- The roof of a toy car, and one of two long bars that lift its nose when it becomes a robot.
- Datum: front pivot axis, at mid-width, as a car.
- Front pivot: 2 mm pin in two ears of the nose, outer faces 13.8 from the middle.
- Rear pivot: 2 mm shaft, 91.6 back and 21.1 up, between cheeks 24.9 either side.
- Coupler: 20.6 to 23.3 right of the middle as seen from the front, bore 2.1, pivot 77.2 back and 17 up; up to 70 N.
- Head: when raised, the roof must push the neck at a point 9.4 back and 1.7 below the datum, 3 wide.
- Bonnet's rear edge: 6.9 ahead at 20 from the middle, 1.9 ahead at 30. The hatch reaches 10.2 to either side of the middle and ends 0.3 behind the datum.
- Doors' top edges: 38.5 from the middle in front, 37 behind.
- Top at most 30 up; skin at most 1.5 behind the rear pivot.
- 100,000 a year.

The roof is both a visible panel and a lever, so I use its shell as the beam: red ABS, 1.6 mm thick, curved and turned down at the sides. All pivots hang from it as lugs, and side pins in the mould form their bores.

At the pins, the front lugs start 0.6 mm outside the nose's ears, and the rear ones run 0.8 mm inside the cheeks. Both have 2.1 mm bores, so they turn on the steel.

The coupler's pull is the hard load. Its pin sits in lugs on both sides, pressed into 1.97 mm bores. Over the 3.5 mm between them, 70 N bends the pin to 70 x 3.5 / 4 / 0.785 = 78 MPa, which is low for steel. The pin enters from the side, and its head lies in a recess.

A rounded rib, 4 mm wide, pushes the neck. The skin stops 1 mm behind the rear pivot. Windows are 0.4 mm recesses, so the shell stays whole.

CAD program (CadQuery, mm):

```python
"""Roof, in its place as a car: x to the right as seen from the front, y back, z up. The datum, the front pivot's axis, is COWL: y = 5.5, z = 34.9."""

from math import acos, atan2, copysign, cos, degrees, hypot, radians, sin, tan
import cadquery as cq

DRAFT = 0.8
PIN_HEAD = 3.6
TIGHT = 1.97
RUNNING = 2.1
LEAD_IN = 0.3
LINK, LEAN, STROKE = 94, 17, 86
KNEE, ROOF_PIVOT = (-6, 36), (33, 56)
SLOPE = STROKE + LEAN - 90  # of the bars below level, as a car
NECK = (KNEE[0] - LINK * sin(radians(LEAN)), KNEE[1] - LINK * sin(radians(SLOPE)))  # in the nose's frame, which has the car's heights
COWL = (NECK[0] + ROOF_PIVOT[0] - KNEE[0], NECK[1] + ROOF_PIVOT[1] - KNEE[1])  # likewise
RETREAT = LINK * (cos(radians(SLOPE)) - sin(radians(LEAN)))
CRANK = 15
CRANK_UP = 110
CHEEK = (24.5, 27.3)
COUPLER_X = (20.6, 23.3)
ROOF_LUG = (14.3, 17)
HATCH_HALF = 10.2
NECK_PAD = (-1, -9.5)
SIDE = "YZ"  # sketches in (y, z), heights along x
FRONT = "XZ"  # sketches in (x, z), heights along -y


def polar(r, angle, about=(0, 0)):
    return (about[0] + r * cos(radians(angle)), about[1] + r * sin(radians(angle)))


def turned(point, angle):
    return polar(hypot(*point), degrees(atan2(point[1], point[0])) + angle)


def moved(point, by):
    return (point[0] + by[0], point[1] + by[1])


def flipped(points):
    return [(-p[0], *p[1:]) for p in points]


def symmetric(half):
    """A whole outline from its right half."""
    return half + flipped([p for p in reversed(half) if p[0]])


def prism(points, z0, z1, on="XY", r=0):
    """The outline through corners (x, y) or (x, y, radius), drawn from height z0 to z1."""
    corners = []
    for a, p, b in zip(points[-1:] + points, points, points[1:] + points[:1]):
        at, radius = cq.Vector(*p[:2]), p[2] if len(p) > 2 else r
        u, v = (cq.Vector(*a[:2]) - at).normalized(), (cq.Vector(*b[:2]) - at).normalized()
        half = acos(max(-1, u.dot(v))) / 2
        reach = radius / tan(half)
        corners.append([at + u * reach, at + (u + v).normalized() * (radius / sin(half) - radius), at + v * reach] if radius and half < 1.5 else [at])
    start = corners[0][-1]
    outline = cq.Workplane(on).workplane(offset=z0).moveTo(start.x, start.y)
    for corner in corners[1:] + corners[:1]:
        outline = outline.lineTo(corner[0].x, corner[0].y)
        if len(corner) > 1:
            outline = outline.threePointArc(corner[1], corner[2])
    return outline.close().extrude(z1 - z0)


def bore(at, d, mouth, end):
    """A straight hole along x at (y, z), with a lead-in at the mouth."""
    start, way = cq.Vector(mouth, *at), cq.Vector(copysign(1, end - mouth), 0, 0)
    hole = cq.Solid.makeCylinder(d / 2, abs(end - mouth), start, way)
    lead_in = cq.Solid.makeCone(d / 2 + LEAD_IN, d / 2 - 0.2 * LEAD_IN, 1.2 * LEAD_IN, start, way)
    return cq.Workplane(obj=hole).union(cq.Workplane(obj=lead_in))


def fin(profile, x0, x1, parting):
    """A plate with that side profile (y, z), x0 to x1 thick at the parting and drafted away from it."""
    low, high = min(p[1] for p in profile) - 1, max(p[1] for p in profile) + 1
    lean = lambda z: abs(z - parting) * tan(radians(0.6))
    levels = [low, *([parting] if low < parting < high else []), high]
    section = [(x1 - lean(z), z) for z in levels] + [(x0 + lean(z), z) for z in reversed(levels)]
    return prism(profile, x0 - 1, x1 + 1, SIDE).intersect(prism(section, -200, 200, FRONT))


def blend(rows, y):
    """The row at y, on curves that pass through the given rows and never overshoot them."""
    rates = [[(v - u) / (b[0] - a[0]) for u, v in zip(a, b)] for a, b in zip(rows, rows[1:])]
    slopes = [rates[0], *([2 * p * q / (p + q) if p * q > 0 else 0 for p, q in zip(a, b)] for a, b in zip(rates, rates[1:])), rates[-1]]
    k = min(max(sum(r[0] <= y for r in rows) - 1, 0), len(rows) - 2)
    h = rows[k + 1][0] - rows[k][0]
    t = (y - rows[k][0]) / h
    return [(1 + 2 * t) * (1 - t) ** 2 * a + t * (1 - t) ** 2 * h * p + t * t * (3 - 2 * t) * b + t * t * (t - 1) * h * q for a, b, p, q in zip(rows[k], rows[k + 1], slopes[k], slopes[k + 1])]


def skin(rows, crowns, wall=0, count=12):
    """A creased body lofted along y. A row is y, then x and z of each crease from the middle outward; crowns: how
    far each panel between two creases bulges. With a wall: the room under it, open at the bottom."""
    def controls(y):
        row = blend(rows, y)
        creases = [cq.Vector(x, z) for x, z in zip(row[1::2], row[2::2])]
        out = [creases[0]]
        for a, b, crown in zip(creases, creases[1:], crowns):
            out += [(a + b) / 2 + cq.Vector(a.y - b.y, b.x - a.x) * crown, b]
        return [cq.Vector(-p.x, p.y) for p in out[:0:-1]] + out

    def section(y):
        points = controls(y)
        if wall:
            lines = []
            for a, b, ahead, behind in zip(points, points[1:], *(zip(c, c[1:]) for c in (controls(y + 0.5), controls(y - 0.5)))):
                normal = cq.Vector(b.y - a.y, a.x - b.x).normalized()
                lines.append((normal, wall * min(hypot(1, normal.dot(ahead[0] + ahead[1] - behind[0] - behind[1]) / 2), 2)))
            inner = []
            for p, (m, u), (n, v) in zip(points[1:], lines, lines[1:]):
                inner.append(p + (m + n) * ((u + v) / 2 / (1 + m.dot(n))))
            ends = [cq.Vector(p.x + u / m.x + m.y / m.x * wall, p.y - wall) for p, (m, u) in ((points[0], lines[0]), (points[-1], lines[-1]))]
            points = [ends[0], *inner, ends[1]]
        points = [cq.Vector(p.x, y, p.y) for p in points]
        return cq.Wire.assembleEdges([*(cq.Edge.makeBezier(points[k:k + 3]) for k in range(0, len(points) - 1, 2)), cq.Edge.makeLine(points[-1], points[0])])

    y0, y1 = rows[0][0] - wall / 2, rows[-1][0] + wall / 2
    return cq.Workplane(obj=cq.Solid.makeLoft([section(y0 + (y1 - y0) * k / (count - 1)) for k in range(count)]))


COWL_EDGE = [(HATCH_HALF + 0.4, -3.6), (20, -1.4), (30, 3.6), (37.8, 8.5)]
HOOD_WALL = 1.6
ROOF = [  # in the nose's frame as a car: y; middle, edge of the roof, window sill, foot
    (-5, 0, 39.4, 24, 37.6, 35, 33, 36, 26), (6, 0, 44.6, 24, 42, 36, 35.5, 37, 26), (22, 0, 51.5, 23, 48.6, 36, 38, 37.2, 26), (40, 0, 57.4, 22, 54.8, 35, 41, 36.4, 26),
    (58, 0, 60, 22, 57.8, 33.8, 44, 35.4, 26), (78, 0, 60.5, 22.5, 58.8, 32.6, 47.5, 34.4, 26), (103, 0, 60.3, 24.5, 59.4, 32, 50, 34, 26)]
ROOF_CROWNS = (0.035, 0.1, 0.004)
ROOF_HEM = [(-10, 20), (-10, 34), (9, 34.4), (19, 37.2), (40, 39.6), (78, 46), (110, 49), (110, 20)]
ROOF_END = (ROOF_PIVOT[0] + RETREAT, ROOF_PIVOT[1])
ROOF_LIP = 1  # the skin ends so far behind the pivot; as a robot this edge hangs over the lift case
ROOF_PLAN = symmetric([(0, COWL[0] + 1.2), (HATCH_HALF + 0.4, COWL[0] + 1.2), *[moved(p, (0, 1.1)) for p in COWL_EDGE[:3]], (40, 11.2), (40, ROOF_END[0] - 6),
                       (CHEEK[0] - 0.3, ROOF_END[0] - 6), (CHEEK[0] - 0.3, ROOF_END[0] + ROOF_LIP), (0, ROOF_END[0] + ROOF_LIP)])
WINDSCREEN, SIDE_WINDOW = [(0, 10), (21.5, 10), (19, 40), (0, 42)], [(26.5, 16), (32.5, 22), (30.5, 62), (25, 68), (24.5, 42)]
ROOF_EYE, EYE_SEAT = polar(CRANK, CRANK_UP + STROKE, ROOF_END), 27.5
ROOF_RIB = moved(COWL, turned((NECK_PAD[0] + 0.9, NECK_PAD[1]), STROKE))


def cabin(wall=0):
    return skin(ROOF, ROOF_CROWNS, wall)


def lug(at, r, top):
    """Side profile of a lug that hangs down round a pin."""
    return [(at[0] - r - 2, top), (at[0] - r, at[1] - r, r - 0.2), (at[0] + r, at[1] - r, r - 0.2), (at[0] + r + 0.6, top)]


panes = (
    prism(SIDE_WINDOW, 30, 70, r=1.5)
    .mirror("YZ", union=True)
    .union(prism(symmetric(WINDSCREEN), 30, 70, r=1.5))
    .cut(cabin(0.4))
)
rib = [(ROOF_RIB[0] - 1.1, 52), (ROOF_RIB[0] - 0.9, ROOF_RIB[1] - 0.9, 0.85), (ROOF_RIB[0] + 0.9, ROOF_RIB[1] - 0.9, 0.85), (ROOF_RIB[0] + 1.1, 52)]
lugs = (
    fin(lug(COWL, 3.2, 48), *ROOF_LUG, 44)
    .mirror("YZ", union=True)
    .union(fin(lug(ROOF_EYE, 3, 62), COUPLER_X[0] - 4.3, COUPLER_X[0] - 0.3, 60))
    .union(fin(lug(ROOF_EYE, 3.4, 62), COUPLER_X[1] + 0.3, 34, 60))
    .union(fin(rib, -2, 2, 50))
    .intersect(cabin(0.8))
)
y, z = ROOF_END
end_lug = [(y - 5, z + 2.8), (y - 3.1, z - 3.1, 2.9), (y + 3.1, z - 3.1, 2.9), (y + 3.3, z + 2), (y + 1, z + 2.8)]
pin_way = cq.Solid.makeCone(
    PIN_HEAD / 2 + 0.4, PIN_HEAD / 2 + 0.4 + (40 - EYE_SEAT) * tan(radians(DRAFT)), 40 - EYE_SEAT,
    cq.Vector(EYE_SEAT, *ROOF_EYE), cq.Vector(1, 0, 0),
)

roof = (
    cabin()
    .cut(cabin(HOOD_WALL))
    .cut(panes)
    .union(lugs)
    .intersect(prism(ROOF_PLAN, 10, 70))
    .cut(prism(ROOF_HEM, 25, 45, SIDE).mirror("YZ", union=True))
    .union(fin(end_lug, 20.6, CHEEK[0] - 0.4, z + 2).mirror("YZ", union=True))
    .cut(bore(COWL, RUNNING, ROOF_LUG[1], 0).mirror("YZ", union=True))
    .cut(bore(ROOF_END, RUNNING, CHEEK[0] - 0.4, 0).mirror("YZ", union=True))
    .cut(bore(ROOF_EYE, TIGHT, EYE_SEAT, 10))
    .cut(cq.Workplane(obj=pin_way))  # the coupler's pin goes in through the side, and is held at both ends
)

result = roof
```
